Output flange of a sealed swing joint. It joins the gear to the arm that the joint turns. Datum: the face against the arm, z into the joint.

- Arm plate: 24 mm bore, 12 mm thick, six M6 screws on a 37 mm circle.
- Lip seal for a 55 mm shaft, at z = 1 to 6 mm.
- Two angular contact bearings 50 × 65 × 7, back to back, z = 8 to 22. They need adjustable preload, set before the hub goes into its housing. Room for this: z = 22 to 30, 58 mm across.
- Gear cup: seats at z = 30 on a 20 mm bore, six M6 screws on a 30 mm circle.
- A 5 mm encoder rod is fixed on the axis and reaches in to z = 15.
- Peak torque 150 N·m. Rain reaches the seal.
- Yearly need: 10.

One turned piece keeps both pilots, the seal track and the bearing seat on one axis. The seal runs in the wet, so the hub is stainless 303.

From the arm inward, a 23.96 mm pilot centres the plate. The 55 mm seal track ends as the shoulder for the first bearing. The 50.01 mm seat stops at z = 21.5, half a millimetre short of the second bearing's end, so a nut can press on the inner ring. Its M48 × 1.5 thread runs from 24 to 30. A 19.96 mm spigot centres the gear cup.

Friction under the screws carries the torque. On the 30 mm circle 150 N·m is 10 kN. Six class 12.9 M6 screws at about 15 kN each, with friction of 0.15, hold 13.5 kN.

The drilled holes of the two rings overlap in depth, so I turn one ring by 30 degrees. That leaves about 4 mm between the drilled holes.

CAD program (CadQuery, mm):

```python
"""Output hub."""

import math
import cadquery as cq

PITCH = 1  # M6
SHAFT_PRESS = 0.01
BEARING_Z = 8
HUB_END = 30
ROD_D = 5
ROD_Z = 15


def drill(d, depth, core, deep):
    """A cutter for a blind hole that goes up from the origin."""
    point = core / 2 / math.tan(math.radians(59))
    return (
        cq.Workplane("XZ")
        .polyline([(0, -1), (d / 2, -1), (d / 2, depth), (core / 2, depth), (core / 2, deep), (0, deep + point)])
        .close()
        .revolve(360, (0, 0, 0), (0, 1, 0))
        .val()
    )


def facing_down(z):
    return cq.Workplane(cq.Plane(origin=(0, 0, z), xDir=(1, 0, 0), normal=(0, 0, -1)))


OUTPUT_BORE, OUTPUT_WIDTH = 50, 7
OUTPUT_END = BEARING_Z + 2 * OUTPUT_WIDTH
SEAL_BORE = 55
HUB_PILOT, FLEX_PILOT = 24, 20

thread, relief = 48, OUTPUT_END + 2
pilot, spigot, seat = HUB_PILOT - 0.04, FLEX_PILOT - 0.04, OUTPUT_BORE + SHAFT_PRESS

# Half a section about z, with its chamfers
body = (
    cq.Workplane("XZ")
    .moveTo(0, -4)
    .lineTo(pilot / 2 - 0.5, -4)
    .lineTo(pilot / 2, -3.5)
    .lineTo(pilot / 2, 0)
    .lineTo(SEAL_BORE / 2 - 0.8, 0)
    .lineTo(SEAL_BORE / 2, 0.8)
    .lineTo(SEAL_BORE / 2, BEARING_Z)
    .lineTo(seat / 2, BEARING_Z)
    .lineTo(seat / 2, OUTPUT_END - 1)
    .lineTo(seat / 2 - 0.5, OUTPUT_END - 0.5)
    .lineTo(45.5 / 2, OUTPUT_END - 0.5)
    .lineTo(45.5 / 2, relief)
    .lineTo(thread / 2, relief)
    .lineTo(thread / 2, HUB_END - 1)
    .lineTo(thread / 2 - 1, HUB_END)
    .lineTo(spigot / 2, HUB_END)
    .lineTo(spigot / 2, HUB_END + 2.5)
    .lineTo(spigot / 2 - 0.5, HUB_END + 3)
    .lineTo(0, HUB_END + 3)
    .close()
    .revolve(360, (0, 0, 0), (0, 1, 0))
)

# The drill goes 3 pitches past a blind thread
cheek_hole = drill(6, 15, 6 - PITCH, 15 + 3 * PITCH)
flex_hole = drill(6, 12, 6 - PITCH, 12 + 3 * PITCH)
rod_depth = HUB_END + 3 - ROD_Z
rod_hole = drill(ROD_D, rod_depth, ROD_D - 0.2, rod_depth + 1.5)

cheek_holes = (
    cq.Workplane("XY")
    .polarArray(37 / 2, 0, 360, 6)
    .eachpoint(lambda loc: cheek_hole.moved(loc), useLocalCoordinates=True)
)
flex_holes = (
    facing_down(HUB_END)
    .polarArray(30 / 2, 30, 360, 6)
    .eachpoint(lambda loc: flex_hole.moved(loc), useLocalCoordinates=True)
)
rod_holes = (
    facing_down(HUB_END + 3)
    .pushPoints([(0, 0)])
    .eachpoint(lambda loc: rod_hole.moved(loc), useLocalCoordinates=True)
)

result = body.cut(cheek_holes).cut(flex_holes).cut(rod_holes)
```
